Job: to carry the main cable's bulkhead socket on the side of a robot's cast body and close the window behind it.

Measured from the window's centre:
- The casting offers a flat pad 148 x 62 mm, corner radius 8, in a recess 160 mm wide. Its window is 114 x 42 mm.
- A foam seal lies in a rebate 124 x 52 mm, corner radius 11. Four M5 threads stand on 132 x 46 mm.
- The socket needs a cut-out of 82 x 35 mm and four M4 screws on 103 x 32 mm. Its flange is 113 x 43 mm with its own gasket.
- The socket's screws lie over the open window, where nobody can hold a nut.
- The piece must be earthed through the socket's metal housing.
- Loads are the plug's locking lever and the cable's weight. IP54. Yearly need: 300.

The socket's screws end over a hole, so this plate has to hold their threads itself. That sets its thickness: 4.76 mm of 5052 aluminium gives an M4 thread nearly seven turns. Thin sheet would need rivet nuts.

The outline is cut by laser to 148 x 62 mm with 8 mm corners, flush with the casting's pad. The same cut makes the 82 x 35 mm opening. The four M4 holes are then drilled and tapped, and their threads stay bare, so the socket's screws also earth the plate.

Four 5.5 mm holes on 132 x 46 mm take the M5 screws. They pass outside the foam's rebate, so the seal stays unbroken. The plate is flat on both sides, which suits the socket's gasket in front and the foam behind.

CAD program (CadQuery, mm):

```python
"""Connector plate."""

import cadquery as cq

PLATE_W = 148
PLATE_H = 62
PLATE_T = 4.76
PLATE_SCREWS = (132, 46)
SOCKET_CUTOUT = (82, 35)
SOCKET_SCREWS = (103, 32)
CLEAR = {3: 3.4, 4: 4.5, 5: 5.5, 6: 6.6, 8: 9}

window = cq.Workplane("XY").rect(*SOCKET_CUTOUT).extrude(PLATE_T).edges("|Z").fillet(3)

result = (
    cq.Workplane("XY")
    .rect(PLATE_W, PLATE_H)
    .extrude(PLATE_T)
    .edges("|Z")
    .fillet(8)
    .cut(window)
    .faces(">Z")
    .workplane(origin=(0, 0, PLATE_T))
    .rarray(*PLATE_SCREWS, 2, 2)
    .hole(CLEAR[5])
    .faces(">Z")
    .workplane(origin=(0, 0, PLATE_T))
    .rarray(*SOCKET_SCREWS, 2, 2)
    .hole(4)
)
```
